Some sealant cartridges have an inner seal, and the gun carries a swing-out spike to pierce it through the nozzle. Please design the spike. The datum is the centre of the rivet that it swings on.

The rivet has a 5.1 mm shank and a 10.5 mm head, with 2.5 mm left for your part between the grip's flat web and a wave washer. Parked, the spike points down and 4.5 degrees to the rear, beside the grip, which ends 84.5 mm below the datum; it mustn't stick out there. In use it swings 23 degrees forward. A round pip on the web, 2.6 mm across and centred 1.3 mm behind and 4.0 mm below the datum, has to stop it at that angle.

At least 60 mm of it must be straight and slim enough for a cut nozzle. Expect a push of 50 N along it, and wet sealant. Quantity: 100,000 a year.

Wire does the whole job, as a single piece off a wire former. The gap under the washer sets its diameter at 2.5 mm. In C45, with the tip free and 79 mm from the rivet, it buckles at about 158 N, three times the push.

The straight shaft is 68 mm long. Its tip lies 79 mm from the rivet, so it stays within the grip when parked.

The eye is 5.5 mm inside, which turns freely on the 5.1 mm shank, and 10.5 mm outside, so the rivet's head covers it. A kink of 25 degrees with an 8 mm radius brings the shaft back in line with the rivet's centre, so a push along it doesn't turn the spike.

The eye is left open after 240 degrees. Its cut end is the stop: it meets the pip when the spike has swung 23 degrees, so no extra tab is needed. The tip is chamfered by 0.7 mm to a blunt point 1.1 mm across. Zinc plating protects the wire.

The model, in CadQuery:

```python
"""Puncture pin. The origin is the middle of its eye."""

import cadquery as cq
from math import cos, radians, sin, tan

HOLE_D = 5.5
PIN_D, PIN_L, PIN_POINT, NECK_ANGLE, NECK_R, EYE_ANGLE = 2.5, 68, 0.7, 25, 8, 240
EYE_R = (HOLE_D + PIN_D) / 2
NECK_Y = -EYE_R / sin(radians(NECK_ANGLE)) - NECK_R * tan(radians(NECK_ANGLE / 2))


def on_eye(angle):
    return (EYE_R * cos(radians(angle)), EYE_R * sin(radians(angle)))


def on_kink(angle):
    return (NECK_R * (cos(radians(angle)) - 1), NECK_Y + NECK_R * sin(radians(angle)))


path = (
    cq.Workplane("XY")
    .moveTo(0, NECK_Y - PIN_L)
    .lineTo(0, NECK_Y)
    .threePointArc(on_kink(NECK_ANGLE / 2), on_kink(NECK_ANGLE))
    .lineTo(*on_eye(180 + NECK_ANGLE))
    .threePointArc(
        on_eye(180 + NECK_ANGLE - EYE_ANGLE / 2),
        on_eye(180 + NECK_ANGLE - EYE_ANGLE),
    )
)

pin = (
    cq.Workplane("XZ", origin=(0, NECK_Y - PIN_L, 0))
    .circle(PIN_D / 2)
    .sweep(path)
    .faces("%PLANE")
    .edges()
    .chamfer(PIN_POINT)
)

result = pin
```
